A solar connector needs a conductor from a crimped cable to the mate's spring socket, carrying 53 A. Measured from the pin's front mouth, the socket slides over a 4.0 mm diameter for 9.3 mm. A closed steel retaining sleeve, 3.6 mm inside, 3.9 mm outside and 6 mm long, starts at 11.4 mm and must pass a 50 N cable pull from the pin to the housing, where its four sprung lances catch the front end of the neck. The housing's 4.2 mm neck runs from 16.2 to 23.9 mm, then opens in a 30 degree funnel to an 8.5 mm chamber that ends at 39.5 mm; the pin must stop against the funnel. A plastic tip with a 3.1 mm stem, 4 mm long and necked at the mouth, is held in the front. The rear takes 4 or 6 mm² of strands, up to 3.2 mm across, in open-barrel pliers. Material cost matters at 5 million a year.

Copper strip 0.46 mm thick, stamped, tinned and rolled to a tube, uses about 1.8 g a blank. Turning the pin from 4.6 mm bar would take 5.1 g. The tube has 5.1 mm² of copper, and 4.5 mm² where it is pressed in to seat the steel sleeve. The seat is 0.2 mm deep, so the 0.15 mm sleeve lies just below the surface and clears the neck.

A bead raised by 0.3 mm, centred at 24.6 mm, meets the funnel and stops the pin. Seat and bead keep the strip's thickness, as pressing requires. The mouth is swaged in by 0.12 mm to lock the tip's stem.

At the rear, two wings 3.9 mm long form an open U with bevelled edges that curl into the strands, and three shallow grooves key them. The cut-out between tube and wings leaves 2.65 mm² over less than 3 mm, which costs about 0.05 W at 53 A.

The model, in build123d:

```python
"""Pin contact."""

from build123d import *

PIN_R, PIN_T, PIN_L, TUBE_L, SEAM = 4 / 2, 0.46, 34.5, 27.2, 0.06
SWAGE, SWAGE_L = 0.12, 0.8
THROAT_Z, THROAT_R, WING_X, WING_L, WING_SPLAY, WING_BEVEL = 0.1, 1, 30, 3.9, 12, 0.25
GROOVES, GROOVE_X, GROOVE_PITCH, GROOVE_W, GROOVE_DEPTH, GROOVE_RISE = 3, 31.1, 1, 0.25, 0.08, 1.8
BEAD_X, BEAD_L, BEAD_H = 24.6, 1.5, 0.3
CLIP_X, CLIP_L, CLIP_RAMP = 11.4, 6, 0.2
CLIP_R = 1.8
CLIP_PLAY = 0.05


def pin_outline(under=0, swage=SWAGE, end=TUBE_L + THROAT_R):
    """Half the pin's outline, or what lies a depth under it: swaged mouth, seat for the retaining sleeve, and stop bead."""
    r, seat, a, b = PIN_R - under, CLIP_R - under, CLIP_X - CLIP_PLAY, CLIP_X + CLIP_L + CLIP_PLAY
    with BuildSketch() as outline:
        with BuildLine():
            bead = ThreePointArc((BEAD_X - BEAD_L / 2, r), (BEAD_X, r + BEAD_H), (BEAD_X + BEAD_L / 2, r))
            Polyline(bead @ 1, (end, r), (end, 0), (0, 0), (0, r - swage), (SWAGE_L, r),
                     (a - CLIP_RAMP, r), (a, seat), (b, seat), (b + CLIP_RAMP, r), bead @ 0)
        make_face()
    return outline.sketch


def u_section(radius, wing, width):
    """A band along the crimp barrel's U."""
    with BuildSketch() as band:
        with BuildLine():
            bottom = CenterArc((0, 0), radius, 180 + WING_SPLAY, 180 - 2 * WING_SPLAY)
            PolarLine(bottom @ 0, wing, 90 + WING_SPLAY)
            PolarLine(bottom @ 1, wing, 90 - WING_SPLAY)
        trace(line_width=width)
    return band.sketch


def grooves():
    """Ridges that sink the grooves which key the strands."""
    with BuildPart() as ridges:
        with BuildSketch(*[Plane.YZ.offset(GROOVE_X + i * GROOVE_PITCH) for i in range(GROOVES)]):
            add(u_section(PIN_R - PIN_T, GROOVE_RISE, 2 * GROOVE_DEPTH))
        extrude(amount=GROOVE_W)
    return ridges.part


with BuildPart() as pin:
    # Rolled tube with its seam on top
    with BuildSketch():
        add(pin_outline())
        add(pin_outline(PIN_T), mode=Mode.SUBTRACT)
    revolve(axis=Axis.X)
    with Locations((0, 0, PIN_R)):
        Box(2 * WING_X, SEAM, PIN_R, mode=Mode.SUBTRACT)
    # Open crimp barrel, its wings bevelled to curl in the die
    with BuildSketch(Plane.YZ.offset(TUBE_L + THROAT_R)) as barrel:
        add(u_section(PIN_R - PIN_T / 2, WING_L, PIN_T))
        corners = barrel.vertices().sort_by(Axis.X)
        chamfer([corners[0], corners[-1]], WING_BEVEL)
    extrude(amount=PIN_L - TUBE_L - THROAT_R)
    with BuildSketch(Plane.XZ):
        with Locations((TUBE_L, THROAT_Z)):
            RectangleRounded(WING_X - TUBE_L, 2 * WING_L, THROAT_R, align=Align.MIN)
    extrude(amount=WING_L, both=True, mode=Mode.SUBTRACT)
    add(grooves(), mode=Mode.SUBTRACT)

result = pin.part
```
